- Keeps water and dust out of a drone's electronics cabin where an arm's cables enter.
- One side: a moulded wall with a round port, 32 mm across.
- Other side, on the same axis: the end of a clamp, 46 mm outside and 40 mm inside, holding a tube whose end is flush with it. The tube's mouth is chamfered out to 38.4 mm. The clamp is slit along one side, 2 mm wide, right through this end.
- The wall leans slightly, so the gap between them runs from 1.8 to 2.3 mm across the joint.
- No motion and no structural load. Rain, mud and hosing down.
- It must stay on the wall while the clamp is brought up to it.
- 6,000 a year.

The gap is uneven, so the seal has to be soft enough to follow it without pushing the wall away. Closed-cell foam does that and does not soak up water.

At 3 mm thick it is squeezed by 40% where the gap is 1.8 mm and by 23% where it is 2.3 mm, so it touches all round.

The ring is 46 mm outside, like the clamp, and 32 mm inside, like the port. It therefore leaves the cables' way open, and covers the end of the clamp and the tube's rim, including the joint between those two. The bearing face on that side is 3.8 mm wide, except at the clamp's slit. There the foam bears on the tube's rim alone, 0.8 mm wide, which is too little to trust against a hose. Once the clamp is tight, the last 5 mm of the slit must be filled with sealant, down to the tube and up to the foam.

A plain ring is cut from sheet with a steel-rule die, which costs little. Adhesive on one face holds it to the wall during assembly.

The model, in CadQuery:

```python
"""Arm seal."""

import cadquery as cq

CLAMP_D = 46
FOAM_T = 3
CABIN_PORT = 32


d = CLAMP_D
bore = CABIN_PORT
height = FOAM_T

result = cq.Workplane("XY").circle(d / 2).circle(bore / 2).extrude(height)
```
